The undriven end of a 1.2 m roller brush on our cleaning robot needs a journal. It runs in a sealed bearing, 12 × 28 × 8 mm, whose outer ring can slide 2 mm either way in its housing; the inner ring turns with the brush.

Zero is the inner end of the plug in the brush's core tube, positive outward. The plug has a 14 mm through bore, 38 mm long. An M5 screw, 30 mm long, comes through tube and plug at 26 mm, square to the axis, and has to hold this part in place; neither tube nor plug is threaded. The bearing's inner face is at 46.5 mm, and nothing may stand out beyond its far side.

If the brush catches on a clamp, this end can take 280 N sideways. The part is fitted to the plug by hand. It runs wet. 300 a year.

The part is a short stepped shaft, so I turn it from 303 stainless, which won't rust fast in the plug.

Its body is 13.98 mm across, 0.02 mm under the bore, and slides in by hand. It fills the plug and runs on to 46.5 mm, where the step to the journal forms the bearing's shoulder, 1 mm high.

The journal is 12.01 mm, a light press, because the inner ring turns with the brush and would creep on a loose fit. It is 8 mm long, as wide as the bearing, so nothing stands out.

Tube and plug have no thread, so the M5 thread goes across the stub at 26 mm, with 4.5 mm of metal on either side.

The 280 N acts 12.5 mm outside the plug's mouth. On 14 mm that gives 280 × 12.5 / 268 = 13 MPa.

The part in CadQuery (millimetres):

```python
"""Idle brush stub."""

import cadquery as cq

BEARING_BORE = 12
BEARING_W = 8
SLIP = 0.02
TIGHT = 0.01
EDGE = 0.5
PLATE_T = 6
HOUSING_PILOT = 2.5
BEAM_L = 1216
PLUG_LIP = 2
IDLE_FLOAT = 2  # the bearing on this stub slides so far either way
END_IN = BEAM_L / 2 + PLUG_LIP
END_OUT = END_IN + PLATE_T
END_BEARING_X = END_OUT - HOUSING_PILOT
CORE_L = 1200
CORE_SCREW = 5
CORE_SCREW_X = 591
BUNG_L = 35
STUB_D = 14
STUB_FROM = CORE_L / 2 - BUNG_L

JOURNAL = BEARING_BORE + TIGHT

STUB_SCREW = CORE_SCREW_X - STUB_FROM

BODY_D = STUB_D - SLIP
BODY_L = END_BEARING_X - STUB_FROM - IDLE_FLOAT
SHOULDER_EDGE = (BODY_D - JOURNAL) / 8

stub = (
    cq.Workplane("XY")
    .circle(BODY_D / 2)
    .extrude(BODY_L)
    .faces("<Z")
    .edges()
    .chamfer(EDGE)
    .faces(">Z")
    .edges()
    .chamfer(SHOULDER_EDGE)
    .faces(">Z")
    .workplane()
    .circle(JOURNAL / 2)
    .extrude(BEARING_W)
    .faces(">Z")
    .edges()
    .chamfer(EDGE)
)

cross_hole = (
    cq.Workplane("XZ")
    .center(0, STUB_SCREW)
    .circle(CORE_SCREW / 2)
    .extrude(STUB_D, both=True)
)

result = stub.cut(cross_hole)
```
